- This ring is the still half of a sealed ball bearing that swivels in its housing.
- Datum: shaft axis and ball plane; plus is toward the locking end.
- Housing seat: sphere 71.984 mm, about 20 mm wide, centred on the datum; fit 0.01 mm tight, tilt 3 degrees.
- Balls: nine of 11.11 mm on a 53.5 mm circle, radial play 0.02 mm. No filling notch: thrust acts both ways.
- Cage: outside 58.9 mm.
- Seals, both sides: 7.3 to 8.8 mm from the ball plane, rubber rim 64.4 mm when free, snapped in.
- Flingers: 62.4 mm across, 9.5 to 10 mm out; 0.3 mm radial gap.
- Grease: arrives from a seat groove at +5.8 mm.
- Stop pin: 1.6 mm hole, aimed at the sphere's centre, leaning 9.5 degrees to the minus side.
- Shock: 12 kN radial, so about 5 x 12 / 9 = 6.7 kN on one ball. Thrust: 2 kN.
- Needed: 100,000 a year.

With 6.7 kN on one ball, the raceway needs hard bearing steel. I take 100Cr6: a forged blank, turned from both sides, drilled while soft, then through hardened and ground.

The outside is a 71.994 mm sphere, and the ring is 20 mm wide to fill the seat. The raceway's 5.77 mm radius is 0.52 of the ball, and 3.7 mm of steel stands behind it. Shoulders of 60.5 mm make the groove about 2 mm deep on both sides, to carry thrust either way, and clear the cage by 0.8 mm.

Each seal snaps past a 63 mm recess into a 64 mm groove. The same recess gives the flinger its 0.3 mm gap.

A groove 2 mm wide runs round the sphere at +5.8 mm. It crosses the seat's groove at any tilt. From it a 1.5 mm hole leads inward, 0.6 mm clear of the raceway's edge.

The part in OpenSCAD (millimetres):

```openscad
// Outer ring.

$fn = 180;
eps = 0.01;

SEAT_D = 72;
GREASE_Y = 5.8;
NIPPLE_LEAN = 45;
RECESS_CHAMFER = 0.15;
OUTER_D = SEAT_D - 0.006;  // UC 207, sphere 0/-0.013
OUTER_W = 20;
OUTER_FACE_D = 68.4;
RECESS_D = 63;
BALL_D = 11.11;
PITCH_D = 53.5;
RACE_R = 5.77;
RADIAL_PLAY = 0.02;
SHOULDER_D = 60.5;
SEAL_Z = 7.3;
SEAL_T = 1.5;
SEAL_GROOVE_D = 64;
GREASE_HOLE = 1.5;
RING_GROOVE_W = 2;
RING_GROOVE_D = 69.6;  // this groove crosses the seat's at any tilt
PIN_D = 1.6;
PIN_ANGLE = 6;
PIN_LEAN = 9.5;
PIN_HOLE_L = 3.8;
INNER_RACE = PITCH_D / 2 - BALL_D / 2 - RADIAL_PLAY / 4 + RACE_R;  // centres of the raceways' arcs
OUTER_RACE = PITCH_D - INNER_RACE;

face = OUTER_W / 2;

// A place on the insert whose z points away from the shaft.
module radial(angle, radius, z = 0, lean = 0) {
    rotate([0, 0, angle])
        translate([0, 0, z])
            rotate([0, 90 + lean, 0])
                translate([0, 0, radius])
                    children();
}

// The room that a 118 degree drill leaves under z = 0.
module drilled(d, depth) {
    rotate_extrude()
        polygon([
            [0, eps],
            [0, -depth - d / 2 / tan(59)],
            [d / 2, -depth],
            [d / 2, eps]
        ]);
}

module half_profile() {
    polygon([
        [SHOULDER_D / 2, 0],
        [OUTER_FACE_D / 2 + face, 0],
        [OUTER_FACE_D / 2, face],
        [RECESS_D / 2 + RECESS_CHAMFER, face],
        [RECESS_D / 2, face - RECESS_CHAMFER],
        [RECESS_D / 2, SEAL_Z + SEAL_T],
        [SEAL_GROOVE_D / 2, SEAL_Z + SEAL_T],
        [SEAL_GROOVE_D / 2, SEAL_Z],
        [SHOULDER_D / 2, SEAL_Z]
    ]);
}

module ring_profile() {
    difference() {
        intersection() {
            union() {
                half_profile();
                mirror([0, 1]) half_profile();
            }
            circle(d = OUTER_D);
        }
        translate([OUTER_RACE, 0])
            circle(r = RACE_R);
        translate([SEAT_D / 2, GREASE_Y])
            square([SEAT_D - RING_GROOVE_D, RING_GROOVE_W], center = true);
    }
}

difference() {
    rotate_extrude() ring_profile();

    radial(90 - NIPPLE_LEAN, PITCH_D / 2, GREASE_Y)
        cylinder(d = GREASE_HOLE, h = (SEAT_D - PITCH_D) / 2);

    radial(PIN_ANGLE, SEAT_D / 2, lean = PIN_LEAN)
        drilled(PIN_D, PIN_HOLE_L);
}
```
